Shiny and black, the right eye of a toy puppy's face must survive a 90 N pull without coming off, since a loose eye is a choking hazard. It sits in a pocket of the face shell that measures 15.5 mm across and 16.3 mm high from the front; the pocket's floor faces forward, turned outward and slightly up along (−0.56, −0.8, 0.25), with x to the toy's left, y aft and z up. From a point on that floor, midway across but 0.7 mm below mid-height, a 5.2 mm hole runs straight aft, and a 2.3 × 5 mm screw with a 6.5 mm flange bears 6.5 mm behind that point. Paint is not allowed. The yearly need is 100,000.

With paint ruled out, the eye is its own moulding in black ABS, and a polished cavity gives the shine. Its outline is 15.2 × 16 mm, which leaves 0.15 mm all round in the pocket.

It is a domed cap, hollow from behind, with a wall that grows from about 2 mm at the rim to 3 mm at the stud, so that the front does not sink there. It is thickest, 3.4 mm, between stud and nose, where the dome faces straight ahead. A 5 mm stud runs straight aft through the face, although the pocket is turned outward: cap and stud then draw from the mould in one direction, and the screw is driven square from inside the head. The stud ends 6.5 mm behind the pocket's floor, measured on its own axis, level with the screw's seat. Under a 90 N pull its ring round the 1.85 mm pilot, 17 mm², sees about 5 MPa.

The pilot stops about 3 mm short of the visible dome. With an even wall of 1.4 mm, that would leave a solid plug 5 mm wide behind a thin front, and the polished black would show its sink. A deeper pilot alone would not cure it, since the ring round it is 1.8 mm thick where it meets the front. So the hollow follows the dome 1.4 mm inside it and is set back 2 mm along the stud, which makes the front 1.4 + 2 × 0.79 = 3 mm thick there, square to the dome: the ring is 60% of that, little enough not to show. The pilot is 9 mm deep and leaves 2.6 mm square to the dome. The outline and the turned rim fit only the right side of the face.

CAD program (CadQuery, mm):

```python
"""Right eye, drawn as the left one and mirrored. x runs to the toy's left, y aft and z up. The origin lies on the ground under the neck's axis;
the stud's axis meets the floor of the eye's pocket at (-28, -30.3, 178.5)."""

from math import atan2, cos, hypot, radians, sin, sqrt, tan, tanh
import cadquery as cq

DRAFT = 0.6
STUD_D = 5
STUD_PILOT_D = 1.85
EYE_AT, EYE_FACING = (28, -30.3, 178.5), (0.56, -0.8, 0.25)
EYE_SIZES, EYE_FULLNESS = ((7.6, 7.6), (6, 6), (7.3, 8.7)), 2.1  # (low, high) along x, y and z
EYE_EXTENT = (8, 7, 8)
SECTIONS = 16
STUD_LONG = 6.5  # behind the pocket's floor, on the stud's axis

SLOPE = [v / EYE_FACING[1] for v in EYE_FACING]
STUD_END = (EYE_AT[0], EYE_AT[1] + STUD_LONG, EYE_AT[2])


def boss(tip, way, d, length):
    """A boss or core pin that is d across at its tip and widens toward its root."""
    return cq.Workplane(obj=cq.Solid.makeCone(d / 2, d / 2 + length * tan(radians(DRAFT)), length, cq.Vector(tip), cq.Vector(way)))


def bore(mouth, d, depth, lead=0.3):
    """A hole toward -y with a lead-in. It narrows by the draft."""
    end = d / 2 - (depth - lead) * tan(radians(DRAFT))
    return (
        cq.Workplane("XY", origin=mouth)
        .polyline([(0, 0), (d / 2 + lead, 0), (d / 2, -lead), (end, -depth), (0, -depth)])
        .close()
        .revolve(360, (0, 0, 0), (0, 1, 0))
    )


def gap(point):
    """How far a point lies outside the skin."""
    rise = sum(s * (p - c) for s, p, c in zip(SLOPE, point, EYE_AT))
    n = EYE_FULLNESS
    reach = steep = 0
    for u, (low, high) in zip((point[0] - EYE_AT[0], rise, point[2] - EYE_AT[2]), EYE_SIZES):
        size = low if u < 0 else high
        u = abs(u) / size + 1e-9
        reach, steep = reach + u ** n, steep + (u ** (n - 1) / size) ** 2
    return reach * (1 - reach ** (-1 / n)) / sqrt(steep) + 0.3 * tanh(abs(rise) / 10)  # draft beside the parting


def spot(start, way):
    """The point and normal of the skin, out from start."""
    def along(t):
        return [s + t * w for s, w in zip(start, way)]

    a, b = 0.01, 2
    gap_a, gap_b = gap(along(a)), gap(along(b))
    while abs(gap_b) > 1e-4:
        t = b - gap_b * (b - a) / (gap_b - gap_a)
        gap_t = gap(along(t))
        a, gap_a = (b, gap_b) if gap_t * gap_b < 0 else (a, gap_a / 2)
        b, gap_b = t, gap_t
    p = along(b)
    normal = [gap([v + 0.01 * (i == k) for i, v in enumerate(p)]) - gap_b for k in range(3)]
    return cq.Vector(*p), cq.Vector(*normal).normalized()


def ray(tilt, turn):
    x = EYE_EXTENT[0] * sin(tilt) * sin(turn)
    y = -EYE_EXTENT[1] * cos(tilt)
    z = EYE_EXTENT[2] * sin(tilt) * cos(turn)
    return spot(EYE_AT, (x, y - SLOPE[0] * x - SLOPE[2] * z, z))


def net():
    steps = [2 * k / SECTIONS - 1 for k in range(SECTIONS + 1)]
    disc = [[(u * sqrt(1 - v * v / 3), v * sqrt(1 - u * u / 3)) for v in steps] for u in steps]
    return [[ray(radians(108) * hypot(u, v), atan2(v, u)) for u, v in row] for row in disc]


NET = net()


def half(inset=0, start=0):
    """The solid in front of the parting, inset from the skin, from start beyond the parting."""
    wires = [
        cq.Wire.assembleEdges([cq.Edge.makeSpline([p - n * inset for p, n in row], parameters=list(range(len(row))))])
        for row in NET
    ]
    skin = cq.Solid.makeLoft(wires).Faces()[0]
    normal = cq.Vector(*EYE_FACING).normalized()
    plane = cq.Plane(cq.Vector(*EYE_AT) + normal * start, normal=normal)
    stock = cq.Workplane(plane).box(300, 300, 100, centered=(True, True, False))
    return cq.Workplane(obj=min(stock.val().split(skin).Solids(), key=lambda part: part.Volume()))


def make_left_eye():
    """A hollow cap with a stud that a screw draws into the face."""
    room = (
        half(1.4, -0.3)
        .translate((0, 2, 0))  # set back, so that the front is 3 mm thick at the stud and does not sink
        .cut(boss(STUD_END, (0, -1, 0), STUD_D, 20))
    )
    return (
        half()
        .cut(room)
        .union(boss(STUD_END, (0, -1, 0), STUD_D, STUD_LONG + 2.2))
        .cut(bore(STUD_END, STUD_PILOT_D, STUD_LONG + 2.5))
    )


result = make_left_eye().mirror("YZ")
```
